The figure is a flour shaker, and its bowler hat is the dust cover over the outlets. It comes off by hand every time the shaker is used. Datum: the top edge of the head, 82 mm in diameter, on the upright axis.

- Neck: 78 mm in diameter, with a flange 85 mm across whose top is at z = 2. Three right-hand thread starts, each 104 degrees long, are 80 mm across their crests, with middles at z = 6.7, 12 mm lead, 0.8 mm crests and 45 degree flanks.
- Under the hat: a lid 72 mm across up to z = 31.2, and on it a rib 52 mm long up to z = 32.5.
- The flange and the joint below it should not show.
- Room: up to z = 77, and 110 mm across.
- Torque: 0.6 N m.
- The dark colour must not wear off.
- Tools cannot turn a core, and undercuts pulled off a core may be 1 mm deep at most.
- 100,000 a year.

The neck's thread calls for an inner thread, but the core cannot turn. Three 60 degree lugs, 1 mm deep with 45 degree flanks, can be stripped off instead. That stretches the hat by about 1 / 40.2 = 2.5%, so I use polypropylene, coloured through and injection moulded. The lugs overlap the neck's thread by 0.8 mm.

The crown is 84.2 mm across at its base and the hat 52 mm high. With a 1.8 mm wall, the inside is 50.2 mm high at the middle, well above the rib. It has no holes.

The brim is 95 mm across and 4.4 mm thick. A hollow under it, 89.6 mm wide and 2 mm deep, does three jobs: it thins the brim to 2.4 mm, its floor seats on the flange as the stop, and its edge hides the flange and the joint. A small chamfer at the bore's mouth helps the hat over the neck.

CAD program (CadQuery, mm):

```python
"""Hat. Origin: middle of the brim's underside."""

import cadquery as cq
from math import acos, cos, degrees, radians, sin, tan

HEIGHT = 205
BRIM_Z = 153
WALL = 1.8
DRAFT = 1
LEAD_IN = 0.4
HAT_H = HEIGHT - BRIM_Z
CROWN_D = 84.2
CROWN_CORNER_R = 25
CROWN_TOP_R = 90
BRIM_D = 95
BRIM_T = 4.4
BRIM_BLEND_R = 0.8
BRIM_HOLLOW_D = 89.6  # cores the brim out from below, and hides the neck's flange
BRIM_HOLLOW_R = 1
STARTS = 3
PITCH = 4
LEAD = STARTS * PITCH
THREAD_DEPTH = 1  # as much as strips off a core
THREAD_PLAY = 0.2  # radial
THREAD_OVERLAP = THREAD_DEPTH - THREAD_PLAY
THREAD_CREST_W = 0.8
THREAD_CREST_R = 0.4
THREAD_FLANK = 45  # centres the cap as it tightens, and is the ramp on which its thread strips
CAP_THREAD_ANGLE = 60
RUN_OUT = 6  # degrees in which each end of a thread sinks to a point
POINT_SCALE = 0.001  # size of that point, as a share of the thread's section
FLANGE_T = 2
HAT_THREAD_Z = 6.7  # middle of each start, above the head's rim
NECK_D = CROWN_D - 2 * (WALL + HAT_THREAD_Z * tan(radians(DRAFT)) + THREAD_PLAY + THREAD_DEPTH)


def lean(length, angle=DRAFT):
    """How far a face at this angle runs out over this length."""
    return length * tan(radians(angle))


def polar(radius, angle):
    return radius * cos(radians(angle)), radius * sin(radians(angle))


def thread_ridge(crest_r, angle, way):
    """One start, so many degrees long between its run-outs, with its middle on +X at z = 0. way: 1 on a neck, -1 in a cap."""
    crest, depth = THREAD_CREST_W / 2, THREAD_DEPTH + THREAD_PLAY
    root, root_r = crest + lean(depth, THREAD_FLANK), crest_r - way * depth
    path = cq.Wire.makeHelix(LEAD, LEAD * angle / 360, crest_r)
    section = (
        cq.Sketch()
        .polygon([(root_r, -root), (crest_r, -crest), (crest_r, crest), (root_r, root), (root_r, -root)])
        .vertices(">X" if way > 0 else "<X")
        .fillet(THREAD_CREST_R)
    )
    ridge = cq.Workplane("XZ").placeSketch(section).sweep(path, isFrenet=True)
    ends = ridge.faces("%PLANE").sort(lambda f: f.Center().z).vals()
    for end, start, tip in zip(ends, (0, angle), (-RUN_OUT, angle + RUN_OUT)):
        foot = cq.Vector(*polar(root_r, start), LEAD * start / 360)
        point = cq.Vector(*polar(root_r, tip), LEAD * tip / 360)
        outline = end.outerWire()
        small = outline.scale(POINT_SCALE).translate(point - foot * POINT_SCALE)
        ridge = ridge.union(cq.Workplane(obj=cq.Solid.makeLoft([outline, small], True)))
    return ridge.rotate((0, 0, 0), (0, 0, 1), -angle / 2).translate((0, 0, -LEAD * angle / 720))


def cap_thread(neck_d):
    """All starts of the cap for that neck. Screwed home, each bears under the middle of one of the neck's."""
    ridge = thread_ridge(neck_d / 2 + THREAD_PLAY, CAP_THREAD_ANGLE, -1)
    under = ridge.translate((0, 0, -THREAD_CREST_W - lean(THREAD_OVERLAP, THREAD_FLANK)))
    return [under.rotate((0, 0, 0), (0, 0, 1), 360 / STARTS * i) for i in range(STARTS)]


def crown(inset=0):
    """The hat's dome as a solid, smaller by inset."""
    r, dome_r, corner_r = CROWN_D / 2 - inset, CROWN_TOP_R - inset, CROWN_CORNER_R - inset
    dome_z = HAT_H - CROWN_TOP_R
    # The corner's arc touches the leaning wall and the dome
    across = polar(r, DRAFT)[0] - polar(dome_z, DRAFT)[1] - corner_r
    corner_angle = DRAFT + degrees(acos(across / (dome_r - corner_r)))
    corner_x, corner_z = polar(dome_r - corner_r, corner_angle)
    wall_x, wall_z = polar(corner_r, DRAFT)
    top_x, top_z = polar(dome_r, corner_angle)
    return (
        cq.Workplane("XZ")
        .lineTo(r, 0)
        .lineTo(corner_x + wall_x, dome_z + corner_z + wall_z)
        .tangentArcPoint((top_x, dome_z + top_z), relative=False)
        .tangentArcPoint((0, dome_z + dome_r), relative=False)
        .close()
        .revolve(360, (0, 0, 0), (0, 1, 0))
    )


def inner_rim(body, z):
    """The smallest circle around the axis at this height."""
    level = cq.selectors.BoxSelector((-1, -1, z - 0.01), (1, 1, z + 0.01))
    return body.edges(level).edges(cq.selectors.RadiusNthSelector(0))


hollow, thread = crown(WALL), cap_thread(NECK_D)
brim = (
    cq.Workplane("XZ")
    .moveTo(BRIM_D / 2 - BRIM_D / 8, BRIM_T / 2)
    .slot2D(BRIM_D / 4, BRIM_T)
    .revolve(360, (0, 0, 0), (0, 1, 0))
)
hat = crown().union(brim)
hat = inner_rim(hat, BRIM_T).fillet(BRIM_BLEND_R)
hat = hat.cut(hollow)

# The floor of the hollow under the brim seats on the neck's flange
under_brim = (
    cq.Workplane(obj=cq.Solid.makeCone(BRIM_HOLLOW_D / 2, BRIM_HOLLOW_D / 2 - lean(FLANGE_T), FLANGE_T))
    .edges(">Z")
    .fillet(BRIM_HOLLOW_R)
)
hat = hat.cut(under_brim)
hat = inner_rim(hat, FLANGE_T).chamfer(LEAD_IN)

for start in thread:
    hat = hat.union(start.translate((0, 0, HAT_THREAD_Z)))

result = hat
```
